Air at up to 0.6 MPa acts on this piece to press a robot's sanding head on the work, with at least 104 N at full pressure. It stands on a post of the moving head; the post's top is z = 0 and carries a 9.97 mm spigot, 2.5 mm high, with an M5 thread down its centre. Round it, fixed to the robot, is a U-cup for an 18 mm rod, at z = 2.5 to 6 when closed; the head then moves 8 mm down through the seal. The fixed air chamber is 21 mm wide with its roof at z = 18.5, and a 13 mm boss hangs from the roof to z = 14.3. Friction must stay low because it disturbs the sanding force. The air is dry, but dust can reach the lower end. We need 600 a year.

An 18 mm plunger has 254 mm², so 0.6 MPa gives 153 N, well above the 104 N asked.

At full stroke the seal's top reaches z = 14 on the plunger. The plain surface runs to 16.1 mm, followed by a lead-in 1.4 mm long that spreads the seal's lip at assembly. The total of 17.5 mm stays 1 mm below the chamber's roof.

The hanging boss has to go somewhere, so the plunger is hollow: a 14 mm bore leaves a 2 mm wall and 0.5 mm round the boss. The 6 mm floor takes an M5 screw with a sealing ring under its head; both end at z = 12, clear of the boss. A 10 mm recess in the foot, 2.8 mm deep, fits the spigot and centres the plunger without adjustment.

It is turned from 6061-T6, which keeps the moving weight down. Hard anodising and polishing give the seal a smooth surface that resists dust.

The part in CadQuery (millimetres):

```python
"""Plunger."""

import cadquery as cq

BREAK = 0.4  # cut on the edges at the seams and on the mouths of seats
PLUNGER_D, PLUNGER_L, PLUNGER_BORE, PLUNGER_FLOOR = 18, 17.5, 14, 6
PLUNGER_LEAD = (0.5, 1.4)  # 20 degree lead-in for the U-cup
PLUNGER_SCREW_CLEAR = 5.5
PILOT_D = 10
PILOT_DEPTH = 2.8


plunger = (
    cq.Workplane("XZ")
    .polyline([(0, 0), (PLUNGER_D / 2, 0), (PLUNGER_D / 2, PLUNGER_L - PLUNGER_LEAD[1]),
               (PLUNGER_D / 2 - PLUNGER_LEAD[0], PLUNGER_L), (0, PLUNGER_L)])
    .close()
    .revolve(360, (0, 0, 0), (0, 1, 0))
    .faces("<Z").workplane(origin=(0, 0, 0))
    .hole(PILOT_D, PILOT_DEPTH)
    .faces("<Z").edges().chamfer(BREAK)
    .faces(">Z").workplane(origin=(0, 0, PLUNGER_L))
    .cboreHole(PLUNGER_SCREW_CLEAR, PLUNGER_BORE, PLUNGER_L - PLUNGER_FLOOR)
)

result = plunger
```
